An electronics tray slides lengthwise into a round steel pressure housing. It is fixed at one end only, so it needs supports along its length: three a tray, six a year.

All sizes are from the housing's axis. The bore is 178 mm across, as the tube comes from the mill. The tray's underside is flat for 59 mm either side of the middle and lies 35 mm below the axis. It is 3 mm sheet with 5.5 mm holes at 45 mm either side.

The way out is the awkward part. At its mouth the housing narrows to a sealing bore of 166 mm, over a taper. The technician can lift the tray by 9 mm while drawing it out, and the support must pass without marking that bore. A loaded tray weighs about 12 kg. Inside it is dry.

The support slides over a sealing surface, so it has to be softer than steel and slide dry. Acetal does both. Cut by laser from 12 mm sheet, it needs no tool.

The lower edge is an arc of 88.8 mm radius, 0.2 mm less than the bore, so at nominal size it bears on a broad face. The piece is 110 mm wide, which stays on the flat of the tray.

The corners decide whether it comes out. They lie 55 mm out and 69.7 mm down. Lifted by 9 mm they are √(55² + 60.7²) = 81.9 mm from the axis, and the sealing bore's radius is 83 mm. The middle then clears by 3.2 mm.

Two M5 holes are tapped 15 mm deep in the top edge, under the tray's holes. Acetal threads are weak, so I use three diameters of depth; the load only presses the tray down.

CAD program (build123d, mm):

```python
"""Tray shoe. Bears the tray on the tube's bore, and slides through the collar when the tray is lifted."""

import math
from build123d import *

PITCH = {3: 0.5, 4: 0.7, 5: 0.8, 6: 1, 8: 1.25, 10: 1.5, 12: 1.75, 16: 2, 20: 2.5}
HULL_R = 95
HULL_WALL = 6
TRAY_Z = -35
TRAY_SCREW_Y = 45
SHOE_T = 12
SHOE_Y = 55
Z = Vector(0, 0, 1)
SIDES = (-1, 1)  # port, starboard


def sin(degrees):
    return math.sin(math.radians(degrees))


def cos(degrees):
    return math.cos(math.radians(degrees))


def tan(degrees):
    return math.tan(math.radians(degrees))


def polar(radius, degrees, centre=(0, 0)):
    return centre[0] + radius * cos(degrees), centre[1] + radius * sin(degrees)


def spot(point, normal=Z, across=None):
    """A place on a face, with z pointing out of it."""
    return Location(Plane(origin=point, x_dir=across, z_dir=normal))


def closed(runs):
    """The face inside runs (start, middle or None, end) that straight lines join."""
    edges = []
    for (start, middle, end), following in zip(runs, [*runs[1:], runs[0]]):
        if middle is not None:
            edges.append(Edge.make_three_point_arc(start, middle, end))
        elif math.dist(start, end) > 1e-6:
            edges.append(Edge.make_line(start, end))
        if math.dist(end, following[0]) > 1e-6:
            edges.append(Edge.make_line(end, following[0]))
    face = Face(Wire(edges))
    return face if face.normal_at().Z > 0 else -face


def dot(a, b):
    return (a, b), None, (a, b)


def bow(centre, radius, start, end):
    return tuple(polar(radius, angle, centre) for angle in (start, (start + end) / 2, end))


def outline(points):
    """A polygon; a corner (a, b, radius) is rounded."""
    runs = []
    for before, point, after in zip([points[-1], *points], points, [*points[1:], points[0]]):
        here = Vector(*point[:2])
        if len(point) == 2:
            runs.append(dot(*point))
            continue
        u, v = ((Vector(*other[:2]) - here).normalized() for other in (before, after))
        half, radius = u.get_angle(v) / 2, point[2]
        steps = (u * (radius / tan(half)), (u + v).normalized() * (radius / sin(half) - radius), v * (radius / tan(half)))
        runs.append(tuple(((here + step).X, (here + step).Y) for step in steps))
    return closed(runs)


def spun(profile):
    """The solid of a profile [(radius, z), ...] about z."""
    return Solid.revolve(Plane.XZ * outline(profile), 360, Axis.Z)


def sink(places, profile):
    cutter = spun(profile)
    with Locations(*places):
        add(cutter, mode=Mode.SUBTRACT)


def drill(places, d, depth, sunk=0, blind=False):
    """Plain holes; sunk is the diameter of a 90 degree countersink, and a blind hole ends in the drill's point."""
    r = d / 2
    mouth = [(sunk / 2 + 1, 1), (r, r - sunk / 2)] if sunk else [(r, 1)]
    sink(places, [(0, 1), *mouth, (r, -depth), (0, -depth - blind * r / tan(59))])


def tap(places, size, depth, through=False):
    """Tapped holes; a blind one is drilled three pitches deeper than its thread."""
    if through:
        return drill(places, size, depth + 1)
    core, end = (size - PITCH[size]) / 2, -depth - 3 * PITCH[size]
    sink(places, [(0, 1), (size / 2, 1), (size / 2, -depth), (core, -depth), (core, end), (0, end - core / tan(59))])


radius = HULL_R - HULL_WALL - 0.2
spread = math.degrees(math.asin(SHOE_Y / radius))
with BuildPart() as shoe:
    with BuildSketch(Plane.YZ):
        add(closed([bow((0, 0), radius, 270 - spread, 270 + spread), dot(SHOE_Y, TRAY_Z), dot(-SHOE_Y, TRAY_Z)]))
    extrude(amount=SHOE_T / 2, both=True)
    tap([spot((0, side * TRAY_SCREW_Y, TRAY_Z)) for side in SIDES], 5, 15)

result = shoe.part
```
